A round plastic door hangs on a steel bar at its left. Your part links the two and also stops the door when it has opened 150 degrees.

Datum: the door's centre on the front panel's face; z points outward; the door is shut.
- Hinge bar: stainless 304, 9.525 mm square and 152.4 mm long, centred on x = -151, z = 14.3. Hinge blocks stand 77.6 mm above and below the middle.
- Door ring: polypropylene, its back at z = 4.9. It may be recessed for your part and can take M4 threads on a 283 mm circle. Inside 131.3 mm radius lies the window.
- Two round rubber bumpers, 9.5 mm across and 3.6 mm high, stand on the panel at x = -164, y = ±55.

The door weighs about 3 kg. Someone may push it against the stop with 30 N at its handle, 305 mm from the hinge. It is seen by the user and wiped with water. 300 a year.

One bent sheet does both jobs. It is 2.66 mm stainless 304, laser-cut, bent and polished.

A flat flange lies in a recess, 0.76 mm deep, in the door ring's back and takes four M4 screws on the 283 mm circle. Its inner edge is an arc of 132 mm radius that clears the window. At the outside the sheet turns outward past the hinge bar, which is welded to this web.

Above the bar the sheet bends again into a lip, at 30 degrees to the panel when the door is shut. After 150 degrees of swing the lip is parallel to the panel and lies flat on both bumpers, instead of digging in with an edge. Its corners are mitred.

The push gives 30 N x 305 mm = 9.2 N m. The bumpers bear about 12 mm from the hinge axis, so they push back with 760 N. At the lip's root, 14 mm away, the load of each 9.5 mm bumper has spread at about 45 degrees to 37.5 mm. So 75 mm of 2.66 mm sheet sees 10,600 / 88 = 120 MPa, under two thirds of the steel's yield strength.

At 152.4 mm high, the leaf clears each hinge block by 1.4 mm.

CAD program (FreeCAD, mm):

```python
"""Hinge leaf."""

import math
import FreeCAD as App
import Part
from FreeCAD import Vector

CLEAR = {3: 3.4, 4: 4.5, 5: 5.5, 6: 6.6, 8: 9, 20: 20.5}
DOOR_BACK = 4.9
LEAF_T, LEAF_H, LEAF_ROOT, LEAF_CUT_R = 1.9, 152.4, 112, 132
HINGE_X = -151
HINGE_BAR = 9.525
DOOR_SWING = 150
HINGE_T, LEAF_KNEE, LEAF_LIP, LEAF_MITRE = 2.66, 21.6, 17, 5  # at the door's full swing the leaf's lip lies flat on the bumpers
LEAF_BACK = DOOR_BACK - LEAF_T
LEAF_PCD = 283
LEAF_SCREW_ANGLES = (-27, -15, 15, 27)


def circle_of(pcd, angles):
    return [(pcd / 2 * math.cos(math.radians(a)), pcd / 2 * math.sin(math.radians(a))) for a in angles]


def bore(d, z0, z1, at=((0, 0),)):
    return [Part.makeCylinder(d / 2, z1 - z0, Vector(x, y, z0)) for x, y in at]


def prism(points, direction):
    return Part.Face(Part.makePolygon(points + points[:1])).extrude(direction)


def edges_at(shape, corners):
    """The edges along Y whose middles lie at the given corners of the section."""
    return [e for e in shape.Edges if any(e.CenterOfMass.distanceToPoint(c) < 0.01 for c in corners)]


LEAF_SCREWS = circle_of(LEAF_PCD, [a + 180 for a in LEAF_SCREW_ANGLES])

mid, web = LEAF_BACK + HINGE_T / 2, HINGE_X - (HINGE_BAR + HINGE_T) / 2
run, rise = circle_of(2 * LEAF_LIP, [180 - DOOR_SWING])[0]
tip = Vector(web + run, 0, LEAF_KNEE + rise)
along = Vector(run, 0, rise) / LEAF_LIP
normal = Vector(-rise, 0, run) / LEAF_LIP

# The section of the sheet, with sharp corners at its two bends
half = HINGE_T / 2
knee = half * math.tan(math.radians((DOOR_SWING - 90) / 2))
inside = [Vector(web + half, 0, mid + half), Vector(web + half, 0, LEAF_KNEE - knee)]
outside = [Vector(web - half, 0, mid - half), Vector(web - half, 0, LEAF_KNEE + knee)]
section = [
    Vector(-LEAF_ROOT, 0, mid - half),
    outside[0],
    outside[1],
    tip + normal * half,
    tip - normal * half,
    inside[1],
    inside[0],
    Vector(-LEAF_ROOT, 0, mid + half),
]
leaf = prism([p - Vector(0, LEAF_H / 2, 0) for p in section], Vector(0, LEAF_H, 0))

# bent at an inside radius of one thickness
leaf = leaf.makeFillet(HINGE_T, edges_at(leaf, inside))
leaf = leaf.makeFillet(2 * HINGE_T, edges_at(leaf, outside))

leaf = leaf.cut(bore(2 * LEAF_CUT_R, 0, LEAF_BACK + HINGE_T))
leaf = leaf.cut(bore(CLEAR[4], 0, LEAF_BACK + HINGE_T, LEAF_SCREWS))
for s in (-1, 1):
    corner = tip + Vector(0, s * LEAF_H / 2, 0) - normal * HINGE_T
    mitre = [corner, corner + along * (3 - LEAF_LIP), corner - Vector(0, s * LEAF_MITRE, 0)]
    leaf = leaf.cut(prism(mitre, normal * (2 * HINGE_T)))

result = leaf.removeSplitter()
Part.show(result)
```
